Front and back, a plate clamps the top of a robot's 6 mm chest plate to the block that carries the neck, and also fills the visible gap between the two shoulder covers. Measured from the chest plate's outer face and top end: M4 threads in the block lie 13 mm to either side, 6 and 17 mm down; the shoulder covers begin 47.5 mm to either side; the chest's shell ends 37 mm down in front, where it stands 18 mm out in the middle, and 60 mm down behind; and a neck cover starts 0.5 mm above. The neck's drives can twist the block with 54 N m between two such joints 72 mm apart, and 60 plates are needed a year.

A printed filler would look the same, but plastic creeps under a screw head and the joint would work loose. So the filler is the clamp itself, milled from 6061.

The twist gives 54 / 0.072 = 750 N of shear at each joint. Four M4 screws at about 4 kN each, with a friction of 0.15, hold 2.4 kN.

The front plate is 94 mm wide and 36 mm high, which leaves 0.5 mm to each shoulder cover and 1 mm to the front shell. Its wings are 14 mm thick at the foot and curve in to 3 mm at the top. The middle, 52 mm wide, slopes from 19 to 5 mm, to lead from the full chest to the slim neck. The heads sit in counterbores on 4 mm of metal, so all screws have one length despite the slope. The same piece, turned round, would leave 60 - 36 = 24 mm of the gap open behind, where the shell ends lower. So the rear one is a piece of its own, 59 mm high, whose foot runs on 23 mm further down at its full thickness and ends 1 mm above the shell. That makes it 98 g heavier than the front one, and 30 of each are milled a year.

CAD program (CadQuery, mm):

```python
"""Neck plate, the rear one; with REAR = False, the front one. Each clamps a chest plate to the neck's block and spans the gap between the shoulder covers. The rear one is shaped like the front one, turned round, but its foot reaches 23 mm further down.

Each is drawn in its place on the robot, which faces -y: z counts from the floor, the chest plates' outer faces are y = -42 and y = 42, and their top ends are z = 1467."""

import cadquery as cq

CLEARANCE = {2: 2.2, 2.2: 2.6, 2.5: 2.7, 2.9: 3.4, 3: 3.2, 3.5: 3.9, 4: 4.3, 5: 5.3, 6: 6.4, 8: 8.4}
COUNTERBORE = {2: 4.2, 2.2: 4.8, 2.5: 5, 2.9: 6.2, 3: 6.2, 4: 8, 5: 9.5, 6: 11}


def both(size):
    return (-size, size)


PLATE_Y, PLATE = 36, 6
PLATE_SCREWS = {"waist": (5, both(31), [1183]), "bridge": (5, both(42), [1370]), "neck": (4, both(13), [1450, 1461])}
NECK_PLATE_Z, NECK_PLATE_GRIP = (1431, 1467), 4
NECK_PLATE_FACE, NECK_PLATE_WING = (26, (61, 47)), (47, (56, 52, 45))  # half width; y from the foot up
NECK_PLATE_REAR = 1408  # z of the rear one's foot, 1 above the shell
REAR = True  # False draws the front one

(z0, z1), back = NECK_PLATE_Z, -PLATE_Y - PLATE
(half, (foot, top)), (reach, bulge) = NECK_PLATE_FACE, NECK_PLATE_WING
size, xs, zs = PLATE_SCREWS["neck"]
sunk = 20

wings = (
    cq.Workplane("YZ")
    .moveTo(-bulge[0], z0)
    .threePointArc((-bulge[1], (z0 + z1) / 2), (-bulge[2], z1))
    .lineTo(back, z1)
    .lineTo(back, z0)
    .close()
    .extrude(reach, both=True)
)
middle = (
    cq.Workplane("YZ")
    .polyline([(back, z0), (-foot, z0), (-top, z1), (back, z1)])
    .close()
    .extrude(half, both=True)
)
plate = (
    wings.union(middle)
    .copyWorkplane(cq.Workplane("XZ", origin=(0, back - NECK_PLATE_GRIP - sunk, 0)))
    .pushPoints([(x, z) for x in xs for z in zs])
    .cboreHole(CLEARANCE[size], COUNTERBORE[size], sunk)
)

if REAR:
    for width, y in ((reach, bulge[0]), (half, foot)):  # wings and middle run on at their full thickness
        plate = plate.union(
            cq.Workplane("XY", origin=(0, -y, NECK_PLATE_REAR))
            .box(2 * width, y + back, z0 - NECK_PLATE_REAR, centered=(True, False, False))
        )
    plate = plate.rotate((0, 0, 0), (0, 0, 1), 180)  # both are built in front

result = plate
```
